Two conduits, one for power and one for signals and air, enter a rotary table's cover through this box. They must leave parallel to the cover's back wall, away from the table.

Datum: centre of the opening in that wall. The opening is 46 mm along the conduits and 56 mm across them. Four M4 screws come from inside the cover on a 44 × 67 mm pattern, through a gasket squeezed to 0.85 mm. The conduit fittings have M20 × 1.5 threads 8 mm long and 24 mm hexagons, which a spanner must reach.

When the table lies on its back, a flat plate stands 31 mm behind the wall. Coolant floods the outside; the only load is the pull of the conduits. We need 1,200 a year.

The 31 mm behind the wall sets the depth. A 28 mm box on its 0.85 mm gasket stays clear of the plate, and an M20 thread at mid-depth keeps 14 − 10 = 4 mm of metal on either side.

I mill it from 6061-T6 bar, 62 × 78 mm outside, and paint it. A plain block with one pocket needs no casting tool. The pocket matches the 46 × 56 mm opening, so leads pass without a ledge, and is 25 mm deep, leaving a 3 mm back.

The wall with the fittings is (62 − 46)/2 = 8 mm thick, the full length of their threads. They stand 32 mm apart, which leaves 4 mm between the hexagons' corners and 32 − 24 = 8 mm between their flats. The cover's wall runs on beside them, 0.85 + 14 − 12 = 2.85 mm from the flats. Neither gap takes a spanner's jaw, so a spanner doesn't reach both fittings once the box is on the cover. Tighten them and their conduits while the box is loose, then screw the box on from inside the cover. The 11 mm walls at the other two sides hold the four M4 threads, 12 mm deep and blind, so coolant has no path along the screws.

The part in FreeCAD (millimetres):

```python
"""Conduit box.

The origin is the centre of the open face, which lies on the gasket, 0.85 mm outside the datum in the wall.
Z points away from the wall, X the way the conduits leave.
"""

import FreeCAD as App
import Part
from FreeCAD import Vector

X = Vector(1, 0, 0)
Z = Vector(0, 0, 1)
PITCH = {3: 0.5, 4: 0.7, 5: 0.8, 6: 1, 8: 1.25}
POINT = 0.3  # height of a drill's point, in diameters

BOX_SIZE = (62, 78, 28)
BOX_R = 5
BOX_ROOM = (46, 56, 25)
BOX_ROOM_R = 6
BOX_BOLTS = (44, 67)
FITTING_D = 20
FITTING_PITCH = 1.5
FITTINGS_APART = 32
BOX_TAPS = [Vector(sx * BOX_BOLTS[0] / 2, sy * BOX_BOLTS[1] / 2, 0) for sx in (-1, 1) for sy in (-1, 1)]
FITTING_TAPS = [Vector(BOX_SIZE[0] / 2, s * FITTINGS_APART / 2, BOX_SIZE[2] / 2) for s in (1, -1)]  # power, control


def rounded_box(size, r):
    """A box centred on the Z axis, standing on z = 0, with its upright edges rounded."""
    length, width, height = size
    block = Part.makeBox(length, width, height, Vector(-length / 2, -width / 2, 0))
    return block.makeFillet(r, [e for e in block.Edges if e.BoundBox.ZLength > height / 2])


def drilled(d, depth, pitch):
    """Diameter and depth of the drill; under a thread it leaves two pitches for the tap's lead."""
    return round((d - pitch) * 20) / 20, depth + 2 * pitch


def tapped(at, way, d, depth, pitch):
    """The tool for a tapped hole: its mouth, the way in, diameter, depth and pitch."""
    drill_d, drill_depth = drilled(d, depth, pitch)
    thread = Part.makeCylinder(d / 2, depth, at, way)
    lead = Part.makeCylinder(drill_d / 2, drill_depth - depth, at + way * depth, way)
    point = Part.makeCone(drill_d / 2, 0.01, POINT * drill_d, at + way * drill_depth, way)
    return thread.multiFuse([lead, point])


box = rounded_box(BOX_SIZE, BOX_R).cut(rounded_box(BOX_ROOM, BOX_ROOM_R))
for p in BOX_TAPS:
    box = box.cut(tapped(p, Z, 4, 12, PITCH[4]))
for p in FITTING_TAPS:
    box = box.cut(tapped(p, -X, FITTING_D, 11, FITTING_PITCH))

result = box
Part.show(result)
```
